- Carries the spinning bell of a direct-drive propeller motor. The bell holds magnets and propeller, so drive torque does not pass through this piece.
- Datum: underside of the lower bearing, on the axis, with up positive.
- Two ball bearings, 12 x 24 x 6 mm, at 0 to 6 and 33 to 39 mm.
- Bell: 12.00 mm bore, from 40 to 46 mm.
- The propeller hub sits on the bell and is centred by a 20 mm recess, 2.5 mm deep.
- A controller lies 11.5 mm below the datum.
- Loads at up to 3,800 rpm: 140 N of lift upward, and 4 N m of tilt when the blades lift unequally.
- Damp air with chemical mist.
- 1,600 pieces a year.

Lift tries to pull the bell off upward, so I put a head on top of the shaft. The bell bears against it, and the press fit only has to centre the bell and stop it creeping. The same head, 19.94 mm across and 2 mm high, centres the propeller hub.

At the other end a groove, 9 mm in diameter, takes a retaining clip under the lower bearing. With the 6 mm bore, 35 mm² remain there: 140 / 35 = 4 MPa.

The journal is ground to 12.006 mm for the bearings. The last 6 mm under the head are 12.04 mm, for the press in the bell. The 4 N m of tilt gives 4,000 / 159 = 25 MPa in the 12 x 6 mm section.

I choose 303 stainless because it turns freely and stands the damp. The through bore is drilled from both ends and saves about 12 g a shaft.

CAD program (CadQuery, mm):

```python
"""Motor shaft. Up is +z; z = 0 is its lower end, and the brief's datum, the underside of the lower bearing, is at z = 4 (BASE_Z)."""

import cadquery as cq

BASE_Z = 4
BEARING_BORE = 12
BELL_STEP = 44
BELL_TOP = 50
SHAFT_HEAD_D, SHAFT_HEAD_T, SHAFT_BORE, CLIP_D, CLIP_T = 20, 2, 6, 9, 1.1  # groove for a DIN 6799 clip


def turned(profile):
    """An outline of (radius, height), revolved."""
    return cq.Workplane("XZ").polyline(profile).close().revolve(360, (0, 0), (0, 1))


GROOVE_Z, GROOVE_W = BASE_Z - CLIP_T, CLIP_T + 0.2
SHAFT_OUTSIDE = [
    (BEARING_BORE / 2 - 0.5, 0),
    (BEARING_BORE / 2 + 0.003, 0.5),
    (BEARING_BORE / 2 + 0.003, BELL_STEP - 0.5),
    (BEARING_BORE / 2 + 0.02, BELL_STEP),
    (BEARING_BORE / 2 + 0.02, BELL_TOP),
    (SHAFT_HEAD_D / 2 - 0.03, BELL_TOP),
    (SHAFT_HEAD_D / 2 - 0.03, BELL_TOP + SHAFT_HEAD_T),
]

shaft = turned([(SHAFT_BORE / 2, 0), *SHAFT_OUTSIDE, (SHAFT_BORE / 2, BELL_TOP + SHAFT_HEAD_T)])
groove = turned([(CLIP_D / 2, GROOVE_Z), (8, GROOVE_Z), (8, GROOVE_Z + GROOVE_W), (CLIP_D / 2, GROOVE_Z + GROOVE_W)])

result = shaft.cut(groove)
```
